- Job: close the gap round a robot joint against dust and splashes (IP54), while one side turns.
- Axial datum: a flat land on the turning flange, from radius 55.35 to 57.25 mm.
- Opposite it, 5.7 mm away, is the flat end of the still housing, from radius 56.05 to 58.5 mm.
- Between them stands a plastic ring, 111.6 mm across, which belongs to the housing. The part sits round it and stays with it.
- Motion: up to 180°/s, a full turn either way. Grease is allowed on the land.
- The distance between land and housing varies by about ±0.3 mm.
- It must come off and go back on by hand with the joint assembled, since it covers the screws that hold the joint.
- 4,500 are needed each year.

It has to stretch over the joint by hand and seal a gap that varies, so it is a moulded NBR ring.

The bore is 110.4 mm as moulded. On the 111.6 mm plastic ring that is about 1% of stretch, enough to keep it in place without glue. It does not keep it from turning: 11 mm² of rubber with a modulus of about 5 MPa, stretched so little, pulls with 0.6 N, which presses on the plastic ring with 4 N in all and grips it with under 1 N, and the lip drags with several. The dry face on the housing does that. The same force presses both ends of the part, and the greased lip slides first. So grease the land, and keep the housing's end dry.

The body bears on the housing. Toward the flange it ends in a lip 0.85 mm thick and 1.5 mm high. The ring is 6.25 mm wide in a 5.7 mm gap, so the lip is pressed by 0.55 mm, and still by 0.25 mm when the gap is at its widest.

Stretching moves the lip outward by 0.6 mm. It is therefore moulded that much further in, so that its root comes to lie over the land's edge at radius 57.25 mm. It also leans 0.15 mm inward, so pressure lays it further onto the land and not over the edge.

The part in OpenSCAD (millimetres):

```openscad
// Large flat ring.

$fn = 360;

PUSH = 0.05;
STRETCH = 1.01;  // a rubber ring as fitted to its moulded size
RIM_BREAK = 0.25;  // the chamfers of the bright rim beside it
LIP_H = 1.5;
LIP_T = 0.85;
LIP_BEVEL = 0.35;
LIP_LEAN = 0.15;
LIP_SQUEEZE = 0.55;

port_r = 57.5;
flange_t = 4;
bright = 2.5;
gap = 4.2;
gear_r = 55;
band_r = gear_r + 0.75;

flat_ring_width = flange_t - bright + gap + LIP_SQUEEZE;

// Bore and outside of the lip's root, as moulded; stretched, that root lies over the edge of the flange's land.
bore = round(10 * band_r / STRETCH) / 10;
root = port_r - RIM_BREAK - (band_r + PUSH - bore);

// From the lip's tip to the top of the bore.
flat_ring_inside = [
    [root - LIP_LEAN - LIP_T, 0],
    [root - LIP_T, LIP_H],
    [bore, LIP_H],
    [bore, flat_ring_width]
];

// As moulded; z = 0 is the lip's free tip, which the land presses back by 0.55, and z points to the housing.
// Stretched on, it grips the sliding ring and bears on the housing, and its greased lip wipes the output flange.
//
// The lip leans inward, so that its squeeze of 0.55 +-0.3 lays it further onto the land.
module flat_ring() {
    rotate_extrude()
        polygon(concat(flat_ring_inside, [
            [port_r, flat_ring_width],
            [port_r, LIP_H],
            [root, LIP_H],
            [root - LIP_LEAN, LIP_BEVEL],
            [root - LIP_LEAN - LIP_BEVEL, 0]
        ]));
}

flat_ring();
```
